- One of two sprung fingers that hold a tool holder by its V groove. Datum: pivot axis, and the top of the base plate it slides on; x points to the holder, this finger lies at +y.
- Pivot: hardened bush, 11.97 across. A disc closes the space 16.2 above the base.
- Holder axis at x 85. Flange 63 across; groove 60°, 10 wide at the rim, root 53, centre 11.6 high. It enters and leaves along x.
- The opposite finger's hub, radius 11, fills heights 0.1 to 8.05 round the same pivot.
- Spring: 15 outside, 10 inside, 30 long, 170 N, along y at x -34, height 8.1.
- Closing stop: block to y 14, x 31 to 50. Opening stop: block to y 4.8, x -22 to -15; 3.2° are needed.
- A chip guard's inner edge stands at x 92, y 46. Close the gap behind it.
- Tool 8 kg; greased, with chips and coolant.
- 3,200 a year.

Rib, arm, half-height hub and spring seat would take long milling from solid. At 3,200 a year I cast the finger in 42CrMo4, then mill the working faces and ream the pivot to 12.

It is 16 high, with 0.1 of play above and below. The hub keeps only the upper 7.95, which leaves 0.1 over the other finger's hub.

The rib's crest lies at 27 mm radius, 0.5 off the groove's root, so the flanks do the centring. It covers 80° and runs 20° past the holder's widest point, which keeps the holder in. A rounded nose of 7 mm radius lets it push the fingers apart in both directions.

The inner edge stands 0.04 off the closing stop when a holder is in: close enough to centre it, without taking the spring's grip away. The tail's edge at y 6 meets the other stop at 3.2°.

A peg 9 across and 3 high holds the spring. A 3 mm skirt reaches to y 47.5 and laps the guard by about 1.5 mm.

CAD program (CadQuery, mm):

```python
"""Left finger. Origin: pivot axis and the finger's underside, 0.1 above the base plate."""

from math import cos, hypot, radians, sin, sqrt, tan
import cadquery as cq

SLIP = 0.02
DISC_Z = 349
PITCH_R = 325
GAUGE_Z = 361
FLANGE_D = 63
GROOVE_AT = 16.6
GROOVE_W = 10
PIVOT_R = 240
PIVOT_BUSH = 12
REACH = PITCH_R - PIVOT_R
FINGER_T, FINGER_PLAY, FINGER_HUB, FINGER_LAP = 16, 0.1, 11, 13.2
FINGER_Z = DISC_Z - FINGER_PLAY - FINGER_T
FINGER_SHUT = -0.05
RIB_R, RIB_FROM, RIB_SPAN, RIB_NOSE, RIB_NOSE_SPAN = 27, 70, 80, 7, 170
JAW_R, JAW_BACK, JAW_FROM, JAW_TIP, ARM_BACK, ARM_NECK = FLANGE_D / 2 + 0.5, 38.5, REACH - 15, REACH + 24.5, 21, 26
SKIRT_X, SKIRT_T, SKIRT_END = REACH + 6, 3, 47.5
CAST_R, ROOT_R = 1, 0.5  # corners as cast, and as a bull-nose cutter leaves them
TAIL_EDGE = 6
SPRING_X = -34
SPRING_L = 30
SPRING_SEAT_W, SPRING_PEG_D, SPRING_PEG_H = 18, 9, 3
SEAT_W = 28
SEAT_END = 50
STOP_EDGE = SEAT_W / 2 - SEAT_END * sin(radians(FINGER_SHUT))


def finger_blank():
    """The finger of the +y side, still without its hub. Its rib has the section of the BT40 V groove; its skirt slides behind the chip guard and keeps chips out."""
    groove = GAUGE_Z - GROOVE_AT - FINGER_Z
    crest = GROOVE_W / 2 - (FLANGE_D / 2 - RIB_R) * tan(radians(30)) - SLIP
    half = FINGER_T - groove
    flank = (half - crest) / tan(radians(30))
    out = cq.Vector(cos(radians(RIB_FROM)), sin(radians(RIB_FROM)), 0)
    heel, lip = (REACH - sqrt(JAW_R ** 2 - STOP_EDGE ** 2), STOP_EDGE), (REACH + out.x * JAW_R, out.y * JAW_R)
    seat, back, tail, knee = SPRING_L / 2, RIB_R + RIB_NOSE, SPRING_X - SPRING_SEAT_W / 2, SPRING_X + SPRING_SEAT_W / 2
    skirt = [(SKIRT_X, JAW_BACK), (SKIRT_X, SKIRT_END), (SKIRT_X - SKIRT_T, SKIRT_END), (SKIRT_X - SKIRT_T, JAW_BACK)]
    outline = [
        (JAW_TIP, JAW_R), (JAW_TIP, JAW_BACK), *skirt, (JAW_FROM, JAW_BACK), (0, ARM_BACK), (tail, ARM_BACK + 1),
        (tail, seat), (knee, seat), (knee, TAIL_EDGE), (FINGER_LAP, TAIL_EDGE), (ARM_NECK, STOP_EDGE),
    ]
    finger = (
        cq.Workplane("XY")
        .moveTo(*heel)
        .threePointArc((REACH, JAW_R), lip)
        .polyline(outline, includeCurrent=True)
        .close()
        .extrude(FINGER_T)
    )
    # the two ends of the jaw's arc stay sharp
    finger = (
        finger.edges("|Z")
        .filter(lambda e: abs(hypot(e.Center().x - REACH, e.Center().y) - JAW_R) > 0.01)
        .fillet(CAST_R)
    )

    peg = cq.Solid.makeCone(
        SPRING_PEG_D / 2, SPRING_PEG_D / 2 - 0.2, SPRING_PEG_H,
        pnt=cq.Vector(SPRING_X, seat, FINGER_T / 2), dir=cq.Vector(0, -1, 0),
    )
    finger = finger.union(cq.Workplane(obj=peg))
    finger = (
        finger.edges("%CIRCLE")
        .filter(lambda e: abs(2 * e.radius() - SPRING_PEG_D) < 0.001)
        .fillet(ROOT_R)
    )

    radial = cq.Plane(origin=(REACH, 0, groove), xDir=out, normal=out.cross(cq.Vector(0, 0, 1)))
    section = [(RIB_R, -crest), (RIB_R + flank, -half), (back, -half), (back, half), (RIB_R + flank, half), (RIB_R, crest)]
    rib = cq.Workplane(radial).polyline(section).close().revolve(RIB_SPAN, (0, 0), (0, 1))
    # the rounded nose leads the holder in and out
    nose = cq.Workplane(radial).polyline(section).close().revolve(RIB_NOSE_SPAN, (back, 0), (back, 1))
    return finger.union(rib).union(nose)


blank = finger_blank()

middle = (FINGER_T + FINGER_PLAY) / 2
lap = (
    cq.Workplane("XY", origin=(0, 0, middle))
    .circle(FINGER_LAP)
    .extrude(-FINGER_T)
    .edges("%CIRCLE")
    .fillet(ROOT_R)
)

finger = blank.union(cq.Workplane("XY").circle(FINGER_HUB).extrude(FINGER_T))
# the hollows between the hub and the arm
finger = (
    finger.edges("|Z")
    .filter(lambda e: abs(e.Center().y - TAIL_EDGE) < 0.01 and abs(e.Center().x) < FINGER_HUB)
    .fillet(CAST_R)
)
finger = finger.cut(lap).cut(cq.Workplane("XY").circle(PIVOT_BUSH / 2).extrude(FINGER_T))

result = finger
```
